This is the working chamber of a rotary vane vacuum pump, at up to 85 °C; its rotor, 57.9 mm across and 64.94 long, turns anticlockwise 5 mm below the bore's centre with 0.05 gap and 0.06 end play. From the bore's centre at mid-length, seen from the front (mm, z forward): end plates seal on 72 to 78 rings, with M6 bolts at 85, 157, 265 and 335° and 8 mm pins at 200 and 300°, all on radius 45; the separator joins at x −51 by four M6, 98 (y) by 44 (z) apart, and a reed there covers 9 mm ports at y −27, z ±12, with M4 screws at y 3. The inlet housing sits 61 out at 45° upper right; u down-slope: 48 O-ring at u 3, M6 at u 26, z 25 and u −20, z −25, poppet 31.8×10 plus 1 facing at u −1, travel 8, spring 15. Yearly need: 1,500.

The rotor, its offset and the gap fix the bore: 57.9 + 2 × 5.05 = 68 mm. The end play fixes the length at 65 mm. Cast iron suits both: it expands nearly as the steel rotor does, and the vanes can run on it.

The piece is sand cast with draft both ways from mid-length, stress relieved, machined, honed in the bore and ground on its ends. The program shows the pin holes finished, but they are first drilled undersize. They are reamed to 8.02 mm at assembly, through cylinder and end plates together, once the 0.05 mm gap is set over a shim and the M6 bolts are tight; reamed apart, they could not hold that gap. The barrel wall is about 9 mm, which leaves nearly 4 mm of flat land outside the O-rings.

A pocket 22 mm wide is cored into the inlet side, up to 3.5 mm beyond the bore, so a cell fills as soon as it grows. A 16 mm hole joins it to the valve's room. That room is 32 mm across and 19 mm deep: 1 mm for the facing, 10 for the poppet and 8 for its travel.

The separator's flange is 10 mm thick. Slots cut in from both ends give its four bolts flat seats.

CAD program (build123d, mm):

```python
"""Cylinder."""

from collections import namedtuple
from math import cos, radians, sin
from build123d import *

UP, DOWN = (Align.CENTER, Align.CENTER, Align.MIN), (Align.CENTER, Align.CENTER, Align.MAX)
CUT = Mode.SUBTRACT
Tap = namedtuple("Tap", "d pitch core thread depth")
M4 = Tap(4, 0.7, 3.3, 8.5, 11)
M6 = Tap(6, 1, 5, 13, 16)
STOCK = 1.5
SAND_DRAFT = 1.2
BORE = 68
STAGE_L = 65
BARREL_R = 43
LUG_CIRCLE_R = 45
LUG_R = 7.5
TIE_ANGLES, DOWEL_ANGLES = (85, 157, 265, 335), (200, 300)
TIES, DOWELS = [[(LUG_CIRCLE_R * cos(radians(a)), LUG_CIRCLE_R * sin(radians(a))) for a in angles] for angles in (TIE_ANGLES, DOWEL_ANGLES)]
DOWEL_SEAT = 8.02
NECK_ANGLE, NECK_H, NECK_W, NECK_SHIFT = 45, 61, 60, 3
VALVE_X, VALVE_D, VALVE_DEPTH, SPRING_SEAT = -4, 32, 19, 15.5
SUCTION_X, SUCTION_D, SUCTION_DEPTH = 14, 16, 38
INLET_SCREWS = [(23, -25), (-23, 25)]
FLANGE_X, FLANGE_T, FLANGE_H, FLANGE_BOLTS = -51, 10, 114, (44, 98)  # discharge flange
SEAT_CUTTER, SEAT_FROM, SEAT_DEPTH = 12, 43, 19  # bolt seats behind it
PORT_D, PORT_Y, PORT_PITCH, PORT_DEPTH, REED_Y = 9, -27, 24, 40, 3
NECK = Rot(Z=NECK_ANGLE - 90) * Pos(NECK_SHIFT, NECK_H) * Rot(X=-90)  # on the cylinder


def hole(d, depth):
    Cylinder(d / 2, depth, align=DOWN, mode=CUT)


def tapped(tap):
    hole(tap.d, tap.thread)
    hole(tap.core, tap.depth)


def spot_face(d, height=10):
    Cylinder(d / 2, height, align=UP, mode=CUT)


def lugged(grow=0):
    """The outline that cylinder and end plates share."""
    with BuildSketch() as outline:
        with Locations(Rot(Z=TIE_ANGLES[0])):
            Circle(BARREL_R + grow)
        with Locations([Rot(Z=a) * Pos(LUG_CIRCLE_R, 0) * Rot(Z=180) for a in TIE_ANGLES + DOWEL_ANGLES]):
            Circle(LUG_R + grow)
    return outline.sketch


def round_corners(radius):
    """Rounds the inside and outside corners of the sketch in hand."""
    for amount in (radius, -2 * radius, radius):
        offset(amount=amount)


def cylinder_blank():
    with BuildPart() as cylinder:
        with BuildSketch():
            add(lugged(0.5))
            with Locations(Rot(Z=NECK_ANGLE) * Pos(0, -NECK_SHIFT)):
                Rectangle(NECK_H + 2.5, NECK_W + 1, align=(Align.MIN, Align.CENTER))
            with Locations((FLANGE_X - 2.5, 0)):
                Rectangle(FLANGE_T + 4.5, FLANGE_H + 1, align=(Align.MIN, Align.CENTER))
            with Locations((FLANGE_X, -2)):
                Rectangle(-FLANGE_X, 71, align=(Align.MIN, Align.CENTER))  # web round the discharge ports
            round_corners(3)
        extrude(amount=STAGE_L / 2 + STOCK, both=True, taper=SAND_DRAFT)
    return cylinder.part


def suction_pocket():
    """Cored into the bore, so that a cell fills as soon as it grows"""
    with BuildPart() as pocket:
        with Locations((9, -3)):
            Cylinder(28, 22)
        fillet(pocket.edges().filter_by(GeomType.CIRCLE), 3)
    return pocket.part


with BuildPart() as cylinder:
    add(cylinder_blank())
    add(suction_pocket(), mode=CUT)
    with Locations((FLANGE_X, 0)):  # ends and discharge face
        Box(200, 200, STAGE_L, align=(Align.MIN, Align.CENTER, Align.CENTER), mode=Mode.INTERSECT)
    Hole(BORE / 2)
    with Locations(TIES):
        Hole(3.3)
    with Locations(DOWELS):
        Hole(DOWEL_SEAT / 2)
    with Locations(NECK):
        spot_face(100)
        with Locations((VALVE_X, 0)):
            hole(VALVE_D, VALVE_DEPTH)
            hole(SPRING_SEAT, VALVE_DEPTH + 1)
        with Locations((SUCTION_X, 0)):
            hole(SUCTION_D, SUCTION_DEPTH)
        with Locations(INLET_SCREWS):
            tapped(M6)
    with Locations(Pos(FLANGE_X, 0) * Rot(Y=-90)):
        with GridLocations(*FLANGE_BOLTS, 2, 2):
            hole(6.6, FLANGE_T + 3)
        with Locations((0, PORT_Y)), GridLocations(PORT_PITCH, 0, 2, 1):
            hole(PORT_D, PORT_DEPTH)
        with Locations((0, REED_Y)), GridLocations(PORT_PITCH, 0, 2, 1):
            tapped(M4)
    with BuildSketch(Plane.XY.offset(-STAGE_L / 2), Plane.XY.offset(STAGE_L / 2 - SEAT_DEPTH)):
        with Locations((FLANGE_X + FLANGE_T + SEAT_CUTTER / 2, 0)), GridLocations(0, 2 * SEAT_FROM + 24, 1, 2):
            SlotCenterToCenter(24, SEAT_CUTTER, rotation=90)
    extrude(amount=SEAT_DEPTH, mode=CUT)

result = cylinder.part
```
